- Carries one sitter, 1,100 N, and joins the legs to the back of a wooden chair. 200 a year.
- Datum: on the centreline, 207 in front of the middle spindle, level with the surface that the spindles enter; x sideways, y back, z up. Sizes in mm.
- Four legs from below, with 6° cones, 17 across at the sitting surface. Their axes cross z = -46 at (±159, -80) and (±123, 133).
- Stretchers hold the front legs 15.5° out and 9° forward, the rear legs 17.5° out and 22° back. The legs should press on them.
- Two posts at (±171, 118), leaning 19° back and 6.5° out, in cones that narrow to 17 at z = -46.
- Seven spindles, 14.9 thick, with 30 in the seat, at (0, 207), (±53, 205), (±105, 195) and (±147, 164). They lean 16 to 17° back and up to 3° out.
- At least 400 wide and 320 deep in front of the middle spindle.
- Whole chair under 5 kg; the other pieces take 2 kg. Seasonal damp.

With 2 kg spent elsewhere, the seat must stay under 3 kg. Pine does it: about 4.6 litres at 0.5 g/cm³ is 2.3 kg, while maple at 0.7 would be 3.2 kg. Boards are glued up with the grain from front to back.

The plank is 46 mm thick. Its top is hollowed 22 mm, with a raised pommel in front, and the legs still get about 38 mm of taper. The rear rim stays flat and full, so the 30 mm spindle sockets keep wood below them. A 1 mm gutter marks it off.

The leg cones are bored 0.25° more upright than the stretchers hold the legs, so the legs spring against them. All six cones run right through, which lets the tenons be wedged and cut flush.

The edge rolls under toward a smaller underside, which takes off weight where no joint needs wood. Everything but the sockets can be routed from above or below, without an undercut; all thirteen sockets lean, and are bored along their own axes. The upper edge is rounded 2.5 mm for the thighs.

The model, in FreeCAD:

```python
"""Seat."""

import FreeCAD as App
import Part
from FreeCAD import Vector
from math import copysign, cos, radians, sin, tan

SEAT_HEIGHT, SEAT_THICK, SEAT_EASE = 450, 46, 2.5
SEAT_FRONT = [(0, -163, 0, -131), (80, -162, 72, -130), (155, -158, 139, -125), (205, -138, 180, -111), (231, -92, 202, -80),
              (226, -44, 200, -46), (196, -4, 178, -10), (182, 30, 169, 28), (189, 62, 174, 62), (205, 86, 186, 88)]
SEAT_REAR = [(0, 233, 0, 215), (95, 223, 88, 206), (165, 185, 150, 172), (196, 132, 178, 128), SEAT_FRONT[-1]]
SADDLE = [
    [(0, 184, 2), (45, 183, 2), (88, 176, 2), (122, 157, 2), (142, 129, 2), (154, 103, 2), (177, 94, 2), (207, 93, 2), (245, 93, 2)],
    [(0, 158, -11), (40, 157, -11), (76, 151, -11), (104, 136, -11), (123, 112, -11), (141, 85, -9), (169, 72, -7), (204, 69, -6), (245, 69, -6)],
    [(0, 118, -19), (33, 117, -19.5), (62, 112, -20), (86, 101, -19.5), (107, 82, -18), (130, 58, -15), (162, 43, -12), (200, 38, -11), (245, 38, -11)],
    [(0, 55, -21), (27, 54, -21.5), (54, 51, -22), (79, 44, -21), (103, 32, -19), (130, 17, -15.5), (162, 5, -11.5), (200, -1, -8), (245, -2, -7)],
    [(0, -25, -15), (24, -25, -16.5), (50, -26, -18), (77, -28, -18), (104, -32, -16), (132, -38, -12.5), (163, -44, -8.5), (200, -48, -4.5), (245, -50, -2)],
    [(0, -90, -10), (22, -90, -12.5), (48, -90, -15.5), (76, -90, -16), (104, -91, -14.5), (133, -92, -11.5), (164, -94, -8), (200, -96, -4.5), (245, -97, -2)],
    [(0, -138, -10), (21, -138, -14), (47, -138, -19), (75, -138, -21), (104, -138, -20), (133, -138, -17), (164, -138, -13), (200, -138, -8), (245, -138, -4)],
    [(0, -175, -14), (20, -175, -19), (46, -175, -26), (75, -175, -29), (104, -175, -28), (133, -175, -25), (164, -175, -20), (200, -175, -14), (245, -175, -8)]]
DECK_Y, DECK_ARCS, DECK_PITCH = 207, [(600, -7.5), (110, -70)], 53
SPINDLES, POST = range(-3, 4), 4  # places of the spindles and the right post along DECK_ARCS, in pitches from the middle
GUTTER_INSET, GUTTER_R, GUTTER_DEEP, GUTTER_OUT = 19, 3, 1, [(19, 77.5), (400, 6)]
GLUE_PLAY, END_CHAMFER, DRILL_POINT = 0.1, 1, 118  # off each plain tenon's diameter, round its end, and the cone in which it bottoms
TAPER = 6
TAPER_END = 17
TRIM_STOCK = 8  # tapered tenons are made this much too long, and are cut flush after the glue-up
LEG_SPRING, LEG_PIVOT = 0.25, -105  # degrees, about the middle of the socket
SPINDLE_HOLE, SPINDLE_DEEP = 15, 30  # in the deck
POST_DEEP = 25
LEG_NECK = -76
LEGS = {"front": ((183, -94, 319), 15.5, -9), "rear": ((146, 163, 330), 17.5, 22)}  # a point on the right leg's axis, with z from the floor; splay, rake
POST_NECK = 6
CREST_AT, CREST_LEAN, CREST_PITCH = (0, 333, 858.5), 21, 59
CREST_R = 375
CREST_DROOP = 11
DECK = Vector(0, 0, SEAT_HEIGHT)
STRIP = App.Placement(Vector(*CREST_AT) - DECK, App.Rotation(Vector(1, 0, 0), -CREST_LEAN))  # the frame of the crest, the rail that joins the tops of the spindles and posts: on the middle of its lower edge, leaning back
POINT = tan(radians(90 - DRILL_POINT / 2))
SEATING = (END_CHAMFER + GLUE_PLAY / 2) * POINT  # a socket's wall ends this far short of the tenon that bottoms in it
LEFT, RIGHT = SIDES = -1, 1


def both(half):
    """The points of a half outline and of its mirror image, from left to right."""
    return [(-p[0], *p[1:]) for p in half[:0:-1]] + half


def spline(points, **options):
    """An edge that runs smoothly through the points."""
    curve = Part.BSplineCurve()
    curve.interpolate(Points=[Vector(*p) for p in points], **options)
    return curve.toShape()


def arcs(y, turns, x=0, heading=0):
    """A line of tangent arcs that sets out along x, or at another heading, each given by its radius and the angle that it turns through."""
    edges = []
    for radius, turn in turns:
        r = copysign(radius, turn)
        middle, end = [
            (x + r * (sin(a) - sin(heading)), y + r * (cos(heading) - cos(a)))
            for a in (heading + radians(turn / 2), heading + radians(turn))
        ]
        edges.append(Part.Arc(Vector(x, y, 0), Vector(*middle, 0), Vector(*end, 0)).toShape())
        (x, y), heading = end, heading + radians(turn)
    return Part.Wire(edges)


def point_along(line, length):
    """The point at this length from the start of a line of arcs."""
    for edge in line.Edges:
        if length <= edge.Length:
            return edge.valueAt(edge.getParameterByLength(length))
        length -= edge.Length
    raise ValueError("the line is too short")


def leg_frame(row, side, spring=0):
    """A leg under the seat, or swung in by spring about the middle of its socket."""
    (x, y, z), splay, rake = LEGS[row]
    stands, free = [
        Vector(side * tan(radians(splay - by)), tan(radians(rake - copysign(by, rake))), -1).normalize()
        for by in (0, spring)
    ]
    return Vector(side * x, y, z) - DECK + (stands - free) * LEG_PIVOT, free


def on_crest(k, up):
    """A point in the middle of the crest's thickness, k pitches from its centre and up from its lower edge."""
    turn = k * CREST_PITCH / CREST_R
    y = CREST_R * (cos(turn) - 1)
    return STRIP.multVec(Vector(CREST_R * sin(turn), y, y * tan(radians(CREST_DROOP)) + up))


def upright(k):
    """The foot of a spindle or post, on the deck, and its direction."""
    side = LEFT if k < 0 else RIGHT
    at = point_along(arcs(DECK_Y, DECK_ARCS), abs(k) * DECK_PITCH)
    foot = Vector(side * at.x, at.y, 0)
    return foot, (on_crest(k, POST_DEEP / 2) - foot).normalize()


def leg_top(row, side, carving):
    """Where a leg's axis comes out of the carved top, along the leg."""
    origin, along = leg_frame(row, side)
    axis = Part.makeLine(origin, origin - along * 200)
    return max((v.Point - origin).dot(along) for v in axis.common(carving).Vertexes)


def taper(end, z):
    """The diameter at z of a tapered socket whose small end lies at end."""
    return TAPER_END + 2 * (z - end) * tan(radians(TAPER / 2))


def seat_outline(depth):
    """The plank's outline at a depth under the deck: its edge rolls under in a parabola."""
    f = (depth / SEAT_THICK) ** 2
    edges = []
    for half in (SEAT_FRONT, SEAT_REAR):
        edges.append(spline(both([(x + f * (u - x), y + f * (v - y), -depth) for x, y, u, v in half])))
    return Part.Wire(edges)


def heights(shape):
    """The heights of a shape's lowest and highest corners."""
    z = [v.Z for v in shape.Vertexes]
    return min(z), max(z)


# The carved top of the seat
ribs = [
    Part.Wire([spline(both(rib), Parameters=[float(i) for i in range(2 * len(rib) - 1)])])
    for rib in SADDLE
]
saddle = Part.makeLoft(ribs, False, False, False, 8).Faces[0]
carving = saddle.extrude(Vector(0, 0, SEAT_THICK))

# The plank, with its upper edge eased
plank = Part.makeLoft([seat_outline(SEAT_THICK * k / 4) for k in range(5)], True, False, False, 8)
seat = plank.cut(carving)
walls = [f for f in seat.Faces if heights(f)[0] < 1 - SEAT_THICK < heights(f)[1]]
upper_edges = [e for f in walls for e in f.Edges if heights(e)[0] > 1 - SEAT_THICK]
seat = seat.makeFillet(SEAT_EASE, upper_edges)

# The gutter: inside the uprights, round the posts and out to the edge on both sides
gutter_arcs = [(radius - GUTTER_INSET, turn) for radius, turn in DECK_ARCS] + GUTTER_OUT
last_arc = arcs(DECK_Y - GUTTER_INSET, gutter_arcs).Edges[-1]
right_end = last_arc.valueAt(last_arc.LastParameter)
left_end = Vector(-right_end.x, right_end.y, 0)
heading = -radians(sum(turn for radius, turn in gutter_arcs))
gutter_line = arcs(left_end.y, gutter_arcs[::-1] + gutter_arcs, left_end.x, heading)
gutter_section = Part.Wire([Part.makeCircle(GUTTER_R, left_end, Vector(cos(heading), sin(heading), 0))])
gutter = gutter_line.makePipeShell([gutter_section], True, False)
seat = seat.cut(gutter.translated(Vector(0, 0, GUTTER_R - GUTTER_DEEP)))

# Tapered sockets: each one's place in the seat, its small end, and where its taper stops
sockets = [(leg_frame(row, side, LEG_SPRING), leg_top(row, side, carving), LEG_NECK) for row in LEGS for side in SIDES]
for side in SIDES:
    post = upright(side * POST)
    sockets.append((post, -SEAT_THICK / post[1].z, POST_NECK))
for (origin, along), end, neck in sockets:
    tip = end - TRIM_STOCK
    seat = seat.cut(
        Part.makeCone(taper(end, tip) / 2, taper(end, neck) / 2, neck - tip, origin + along * tip, along)
    )

# What the drill takes out for a blind socket
r = SPINDLE_HOLE / 2
bore = Part.makeCone(0, r, r * POINT, Vector(0, 0, SEATING - r * POINT)).fuse(
    Part.makeCylinder(r, SPINDLE_DEEP + r - SEATING, Vector(0, 0, SEATING))
)
for k in SPINDLES:
    foot, along = upright(k)
    bore.Placement = App.Placement(foot - along * SPINDLE_DEEP, App.Rotation(Vector(0, 0, 1), along))
    seat = seat.cut(bore)

result = seat
Part.show(result)
```
